A flameproof motor's rear chamber needs a cover that a fitter can take off to reach the circuit board.

- The chamber ends in a barrel 110 across with a 98 bore, 19 deep.
- Six ribs on the barrel carry M5 threads, 12 deep, on a 119 circle.
- An explosion inside makes 15 bar.
- The joint must keep 12.5 mm of plain metal past an O-ring of 2 mm cord, with at most 0.16 mm of play across.
- The board is 68 across. With its connectors it lies between 14 and 7 mm inside the barrel's end face, and its leads need room round it.
- Behind the end face there is 50 mm of free space.
- Solvent is wiped over the outside.
- 1,200 are needed a year.

15 bar on the 98 mm bore pushes with 11.3 kN, or 1.9 kN on each of the six M5 screws. The floor has to carry this as a flat plate. At 8 mm thick and 43 mm in radius it sees between 33 MPa with a firmly held edge and 54 MPa with a free one, which A356-T6 bears well.

I make it as a gravity die casting, since the outline follows the barrel's six ribs and only the joint needs turning. The lugs under the screw heads are 6 mm thick, so an M5 x 16 screw has 10 mm of thread in the barrel.

The spigot is 18 mm long and 97.92 across. The O-ring groove sits near its shoulder and leaves 12.6 mm of plain metal. Inside, the spigot is a ring about 88 mm across, so it passes round the board and leaves about 10 mm all round for the leads.

The model, in CadQuery:

```python
"""Rear cover."""

import math
import cadquery as cq

COVER_T = 9
BARREL_D = 110
RIBS, RIB_CIRCLE, RIB_TIP_R, RIB_FLANK, COVER_LUG_T = 6, 119, 4.8, 30, 6
CORE_DRAFT = 2
STOCK = 1.5
CAST_R = 3
FLAME_PLAY = 0.08
SPIGOT_L = 18
SPIGOT_CHAMFER = 0.6
BARREL_SEAT_D = 98
GROOVE_DEPTH = 1.5
GROOVE_W = 2.8
GROOVE_AT = 2
CLEARANCE = {3: 3.4, 4: 4.5, 5: 5.5, 6: 6.6, 8: 9}


def lean(height, angle=CORE_DRAFT):
    return height * math.tan(math.radians(angle))


def polar(radius, angle, centre=(0, 0)):
    return (
        centre[0] + radius * math.cos(math.radians(angle)),
        centre[1] + radius * math.sin(math.radians(angle)),
    )


def bolt_circle(diameter, count, start=0):
    return [polar(diameter / 2, start + 360 * k / count) for k in range(count)]


def turned(points):
    """A solid of revolution about Z from (radius, z) points."""
    return cq.Workplane("XZ").polyline(points).close().revolve(360, (0, 0, 0), (0, 1, 0))


def barrel_section(z):
    """The round barrel with its six screw ribs, drafted 1 degree down from the stock's face."""
    inset = lean(STOCK - z, 1)
    barrel_r, tip_r, foot_r = BARREL_D / 2 - inset, RIB_TIP_R - inset, CAST_R + 0.5 + inset
    normal = 90 - RIB_FLANK
    foot_circle = barrel_r + foot_r
    flank = RIB_CIRCLE / 2 * math.cos(math.radians(normal)) + tip_r
    foot = normal - math.degrees(math.acos((flank + foot_r) / foot_circle))
    middle = 180 + (normal + foot) / 2

    wire = cq.Workplane("XY", origin=(0, 0, z)).moveTo(*polar(barrel_r, -foot))
    for k in range(RIBS):
        a = 360 * k / RIBS
        tip = polar(RIB_CIRCLE / 2, a)
        before, after = polar(foot_circle, a - foot), polar(foot_circle, a + foot)
        wire = (
            wire.threePointArc(polar(foot_r, a - middle, before), polar(foot_r, a - normal - 180, before))
            .lineTo(*polar(tip_r, a - normal, tip))
            .threePointArc(polar(tip_r, a, tip), polar(tip_r, a + normal, tip))
            .lineTo(*polar(foot_r, a + normal + 180, after))
            .threePointArc(polar(foot_r, a + middle, after), polar(barrel_r, a + foot))
            .threePointArc(polar(barrel_r, a + 180 / RIBS), polar(barrel_r, a + 360 / RIBS - foot))
        )
    return wire.close().val()


COVER_SCREWS = bolt_circle(RIB_CIRCLE, RIBS)

flange = cq.Workplane(obj=cq.Solid.makeLoft([barrel_section(0), barrel_section(-COVER_LUG_T)], True))

back_r = BARREL_D / 2 - 0.2
back = (
    turned([
        (0, -COVER_LUG_T),
        (back_r, -COVER_LUG_T),
        (back_r - lean(COVER_T - COVER_LUG_T), -COVER_T),
        (0, -COVER_T),
    ])
    .faces("<Z").edges().fillet(1.5)
)

# the spigot with its O-ring groove
r = (BARREL_SEAT_D - FLAME_PLAY) / 2
root = BARREL_SEAT_D / 2 - GROOVE_DEPTH
spigot = turned([
    (0, 0),
    (r, 0),
    (r, GROOVE_AT),
    (root, GROOVE_AT),
    (root, GROOVE_AT + GROOVE_W),
    (r, GROOVE_AT + GROOVE_W),
    (r, SPIGOT_L - SPIGOT_CHAMFER),
    (r - SPIGOT_CHAMFER, SPIGOT_L),
    (0, SPIGOT_L),
])

# a floor of 8 for 15 bar
top, rim = SPIGOT_L + STOCK, BARREL_SEAT_D / 2 - 5
cavity = (
    turned([(0, top), (rim, top), (rim - lean(top + 1), -1), (0, -1)])
    .faces("<Z").edges().fillet(CAST_R)
)

screw_holes = (
    cq.Workplane("XY")
    .pushPoints(COVER_SCREWS)
    .circle(CLEARANCE[5] / 2)
    .extrude(COVER_T, both=True)
)

result = flange.union(back).union(spigot).cut(cavity).cut(screw_holes)
```
